- One of two side members of a toy crane's jib; the same piece must serve left and right.
- Datum: the pivot axis, at the rail's inner face.
- A pin, 3.6 mm in diameter, passes through at the pivot and another 36 mm away. On one side of the crane the pins' heads lie outside and must turn with the rail; each has a key 2 mm along the rail, 5.6 mm across it and 1.2 mm deep.
- The support's flat head, 4.9 mm in radius, lies against the inner face. It has a recess 1.6 mm deep, from 3.5 mm radius outward, spanning 110°. The jib must stop after 70° of swing; the recess is centred on mid-travel.
- Load: half of a 10 N finger at the far pin, against the stop. The hook's load is 0.1 N.
- Dry use; 200,000 a year.

A recess of 110° and a swing of 70° leave a stop 40° wide. It is a sector on the inner face, centred on the rail, from 3.7 to 5.2 mm radius and 1.4 mm high, so it clears the recess's floor by 0.2 mm.

Half the finger gives 5 × 36 = 180 N mm, or about 42 N at the stop. Shear over its 4.7 mm² root is 9 MPa, and contact on the support about 25 MPa. ABS bears both, but the contact deserves a test.

The rail is 8 mm wide and 3.5 mm thick, which keeps bending near 6 MPa and leaves 1.1 mm beside the key slots, below the rounded outer edge. Both ends have a 3.7 mm hole and a key slot. The slots are idle on the side without pin heads, but the shape is symmetrical about its length, so one mould makes both rails. A long recess in the outer face evens out the wall.

The model, in OpenSCAD:

```openscad
// Jib rail.

$fn = 96;
eps = 0.01;

DRAFT = 1;
SLIP = 0.1;
LEAD = 0.3;

JIB_L = 36;
RAIL_W = 8;
RAIL_T = 3.5;
RAIL_FILLET = 0.6;
RECESS_L = JIB_L - 11.5;
RECESS_W = 4.4;
RECESS_DEPTH = 1.8;
RECESS_DRAFT = 5;
// the jib's stop, a sector
STOP_R = [3.7, 5.2];
STOP_HALF = 20;
STOP_H = 1.4;
PIN_D = 3.6;
PIN_KEY = [2, 5.6, 1.2];

module sector(radii, start, end, height) {
    rotate([0, 0, start])
        rotate_extrude(angle = end - start)
            translate([radii[0], 0])
                square([radii[1] - radii[0], height]);
}

// one round end of the rail, with drafted wall and filleted top edge
module rail_end() {
    steps = 24;
    fillet_z = RAIL_T - RAIL_FILLET;
    fillet_x = RAIL_W / 2 - fillet_z * tan(DRAFT) - RAIL_FILLET / cos(DRAFT);
    rotate_extrude()
        polygon(concat(
            [[0, 0], [RAIL_W / 2, 0]],
            [for (i = [0 : steps])
                let (a = DRAFT + (90 - DRAFT) * i / steps)
                [fillet_x + RAIL_FILLET * cos(a), fillet_z + RAIL_FILLET * sin(a)]],
            [[0, RAIL_T]]
        ));
}

module rail_body() {
    hull()
        for (x = [0, JIB_L])
            translate([x, 0, 0])
                rail_end();
}

// narrows towards its floor
module recess() {
    spacing = RECESS_L - RECESS_W;
    hull()
        for (side = [-1, 1])
            translate([JIB_L / 2 + side * spacing / 2, 0, RAIL_T - RECESS_DEPTH])
                cylinder(
                    h = RECESS_DEPTH + eps,
                    r1 = RECESS_W / 2 - RECESS_DEPTH * tan(RECESS_DRAFT),
                    r2 = RECESS_W / 2 + eps * tan(RECESS_DRAFT)
                );
}

module pin_hole() {
    r = (PIN_D + SLIP) / 2;
    translate([0, 0, -eps])
        cylinder(h = RAIL_T + 2 * eps, r = r);
    // 90 degree countersink
    translate([0, 0, RAIL_T - LEAD - eps])
        cylinder(h = LEAD + 2 * eps, r1 = r - eps, r2 = r + LEAD + eps);
    // slot for the key under a pin's head
    translate([
        -(PIN_KEY[0] + SLIP) / 2,
        -(PIN_KEY[1] + SLIP) / 2,
        RAIL_T - PIN_KEY[2] - SLIP
    ])
        cube([PIN_KEY[0] + SLIP, PIN_KEY[1] + SLIP, PIN_KEY[2] + SLIP + eps]);
}

module rail() {
    difference() {
        union() {
            rail_body();
            translate([0, 0, -STOP_H])
                sector(STOP_R, -STOP_HALF, STOP_HALF, STOP_H + eps);
        }
        recess();
        for (x = [0, JIB_L])
            translate([x, 0, 0])
                pin_hole();
    }
}

rail();
```
